The lid over a robot's water tanks turns through 99 degrees on this part. Two steel cheeks, with 5.1 mm holes and outer faces 276 mm apart, hold it; between them the lid's side walls have 5.2 mm holes and half a millimetre of play on each side. A handle's legs pass 9 mm above the axis, from 140 mm each side of the middle outward. The hinge bears the lid's weight and pulls of 100 N, is splashed with dirty water and detergent, and has to come apart on site when a lid breaks. A year's robots need 1,000.

One rod through both cheeks keeps the lid's two hinge points in line, and it can be drawn out sideways to change the lid. Two short pins would each need their own fixing.

It is 5 mm bright bar in 303 stainless steel, so the bar's own surface is the bearing and only the ends are turned. A 100 N pull puts 50 N of shear on each end: 50 / 19.6 mm² = 2.6 MPa. Stiffness and handling matter more than strength here.

The rod is 282.6 mm long. A groove of 4 mm diameter at each end takes a clip, 0.3 mm outside the cheek, so the rod is held but never clamped. A clip is about 9 mm across, so it stays under the handle's legs. Half-millimetre chamfers lead the rod through the four holes.

The part in FreeCAD (millimetres):

```python
"""Lid rod."""

import FreeCAD as App
import Part
from FreeCAD import Vector

SHEET = 3
LID_ROD_D = 5
CHEEK_X = 135


def turned(*profile):
    """A solid of revolution about z from points (radius, z)."""
    points = [Vector(r, 0, z) for r, z in profile]
    face = Part.Face(Part.makePolygon(points + points[:1]))
    return face.revolve(Vector(0, 0, 0), Vector(0, 0, 1), 360)


def clip_end(r, z, groove, clip):
    """The end of a pin, from its groove for a DIN 6799 clip."""
    return [(r, z), (groove / 2, z), (groove / 2, z + clip + 0.1), (r, z + clip + 0.1), (r, z + 2.5), (r - 0.5, z + 3), (0, z + 3)]


LID_ROD_HALF = CHEEK_X + SHEET + 0.3
LID_ROD = clip_end(LID_ROD_D / 2, LID_ROD_HALF, 4, 0.7)

rod = turned(*[(r, -z) for r, z in LID_ROD[::-1]], *LID_ROD)

result = rod
Part.show(result)
```
